In our spray pump a rubbery polyurethane diaphragm, 3 mm thick, rides on a piston at the end of each rod. Two pistons go in a pump, 120 a year.

Take the diaphragm's dry face as datum. The rod's end is a flat pad 12 mm below it, 28 × 26 mm, reaching at least 11 mm from the axis, with an M12 thread. One M12 bolt from the wet side clamps a 76 mm disc, the diaphragm and the piston onto it. The diaphragm's middle has a 20 mm hole, and must be squeezed by a fifth and no more, however hard the bolt is tightened. Its rolling fold starts 36 mm from the axis and bends down over the piston's edge.

The stroke is 9 mm at 540 a minute, in a 118 mm cylinder. Normal pressure is 3 bar; the relief opens at 15 bar, which acts out to about 49 mm radius. The piston's side is dry unless a diaphragm tears.

Everything here is round, so the piston is turned from 6061 aluminium bar, which keeps the moving mass low.

It is 80 mm across, and its top edge is rounded to 4 mm. The rounding starts 36 mm from the axis, exactly where the fold does, so the diaphragm rolls over it without a corner to cut it.

A 20 mm collar stands 2.4 mm above the top face and fills the diaphragm's hole. The clamp disc lands on it metal to metal, so the 3 mm diaphragm is squeezed by 0.6 mm, a fifth, whatever the bolt's torque.

The rim overhangs the narrow pad. At 15 bar about 4.1 kN acts outside the pad's near edge, 16 mm out on average: 65 N m on 1.4 cm³, or some 46 MPa. The body is therefore 12 mm thick over the pad and thins to 7 mm at the rim, where the moment fades. The bore is 12.5 mm.

CAD program (build123d, mm):

```python
"""Pump piston."""

from build123d import *

PISTON_D = 80
PISTON_T = 12
DIAPHRAGM_T = 3
FOLD_BLEND = 4
PISTON_COLLAR = 20
DIAPHRAGM_SEAT = DIAPHRAGM_T - 0.6
PISTON_LINE = [(20, -PISTON_T), (PISTON_D / 2, -7), (PISTON_D / 2, 0, FOLD_BLEND)]
COLLAR_LINE, PISTON_BORE = [(PISTON_COLLAR / 2, 0), (PISTON_COLLAR / 2, DIAPHRAGM_SEAT)], 12.5
outline = [(PISTON_BORE / 2, -PISTON_T), *PISTON_LINE, *COLLAR_LINE, (PISTON_BORE / 2, DIAPHRAGM_SEAT)]

with BuildPart() as body:
    with BuildSketch(Plane.XZ) as section:
        Polygon(*(corner[:2] for corner in outline), align=None)
        for r, z, radius in (corner for corner in outline if len(corner) > 2):
            fillet(section.vertices().sort_by_distance((r, z))[0], radius)
    revolve(axis=Axis.Z)

result = body.part
```
